The closing springs of a load break switch act on a carrier, which turns 86° about the main shaft. This is the carrier's side plate next to the frame. Radii and angles count from the shaft's axis, anticlockwise, with the springs discharged.
- A bearing boss with a 40 mm spigot sits on the axis.
- Two spacers with 10 mm ends, at radius 31 mm, 72° and -48°, tie the plate to its partner.
- The pawl's pin, 10 mm, lies at radius 41.5 mm, 230°. As the pawl takes up the shaft it gives a blow estimated at 10 kN. By its position along the pin, 42% falls on this plate: 4.2 kN.
- A 12 x 10 mm block that seats the pawl's spring is centred at radius 53.5 mm, 254°, its long side at -21°.
- A fixed round stop, 22 mm across, at radius 62 mm, 0°, ends the clockwise stroke. The springs then press the carrier on it with 51 N m.
- 2,000 a year.

Everything on this plate lies in one plane, so it is a flat laser-cut piece of 5 mm S355: a disc of 47.5 mm radius that grows only where something needs support.

A horn reaches out to 70 mm. Its lower flank runs 11 mm off the radius at 0°, the stop's own radius, so it meets the stop squarely. Held there, the stop pushes back with 51 / 0.062 = 820 N. At the horn's root, about 14.5 mm wide, 820 x 19 / 175 mm³ gives 89 MPa. The blow on arrival is higher and has to be tested, which is why the steel is S355.

A lobe of 60 mm radius, from 236° to 263°, carries the spring's seat. Round the pawl's pin the edge swells to a 9.5 mm radius; the blow presses on the hole with 4,200 / (10 x 5) = 84 MPa.

That hole isn't cut by laser. It is drilled and reamed through both plates once the carrier is welded, so that the pin runs true.

CAD program (build123d, mm):

```python
"""Inner cheek."""

from functools import cache
from math import atan2, cos, degrees, hypot, radians, sin, sqrt
from build123d import *

BOSS_SPIGOT = 40
SNUG = {6: 6.2, 8: 8.2, 10: 10.2, 12: 12.2}  # holes that locate a bolt or turn on it
CHEEK_R = 47.5
CHEEK_T = 5
CARRIER_STOP_D = 22
DOG_R = 31
DOG_AT = 72
PAWL_R = 41.5
PAWL_AT = 230
PAWL_PIN_D = 10
PAWL_EYE_R = 8.5
ORIGIN = (0, 0)


def polar(r, angle, about=ORIGIN):
    return about[0] + r * cos(radians(angle)), about[1] + r * sin(radians(angle))


def heading(a, b):
    return degrees(atan2(b[1] - a[1], b[0] - a[0]))


def swung(point, angle, to=ORIGIN):
    """A point of a piece that is turned by angle and has its origin at to."""
    return polar(hypot(*point), heading(ORIGIN, point) + angle, to)


CARRIER_SPACERS = [polar(DOG_R, DOG_AT - turn) for turn in (0, 120)]


def sharp_corners(sketch):
    """The corners of a sketch under way at which its edges don't run on smoothly."""
    ways = {v: [e.tangent_at(v.center()) for e in sketch.edges() if v in e.vertices()] for v in sketch.vertices()}
    return [v for v, (first, *others) in ways.items() if any(abs(first.dot(other)) < 0.999 for other in others)]


def drill(d, *places, plane=Plane.XY, depth=2000):
    """Holes square to a plane, reaching half of depth to each side of it."""
    with Locations(plane), Locations(*places):
        Cylinder(d / 2, depth, mode=Mode.SUBTRACT)


def carrier_cheek(t, seat, *more):
    """A disc with a horn, which on the inner cheek strikes the stop; each flank is (angle, offset from that radius)."""
    horn, pivot = (70, (0, CARRIER_STOP_D / 2), (24, 6)), polar(PAWL_R, PAWL_AT)
    with BuildSketch() as sketch:
        Circle(CHEEK_R)
        with Locations(pivot):
            Circle(PAWL_EYE_R + 1)
        for r, *flanks in (horn, *more):
            tips, roots = ([swung((sqrt(far**2 - off**2), off), angle) for angle, off in flanks] for far in (r, CHEEK_R - 0.5))
            with BuildLine():
                RadiusArc(tips[1], tips[0], r)
                Polyline(tips[1], roots[1], roots[0], tips[0])
            make_face()
        fillet(sharp_corners(sketch), CHEEK_T / 2)
    extrude(sketch.sketch, t / 2, both=True)
    drill(seat, ORIGIN)
    drill(SNUG[10], *CARRIER_SPACERS)
    drill(PAWL_PIN_D, pivot)


@cache
def make_inner_cheek():
    with BuildPart() as cheek:
        carrier_cheek(CHEEK_T, BOSS_SPIGOT + 0.2, (60, (PAWL_AT + 6, 0), (PAWL_AT + 33, 0)))  # this lobe carries the seat of the pawl's spring
    return cheek.part


result = make_inner_cheek()
```
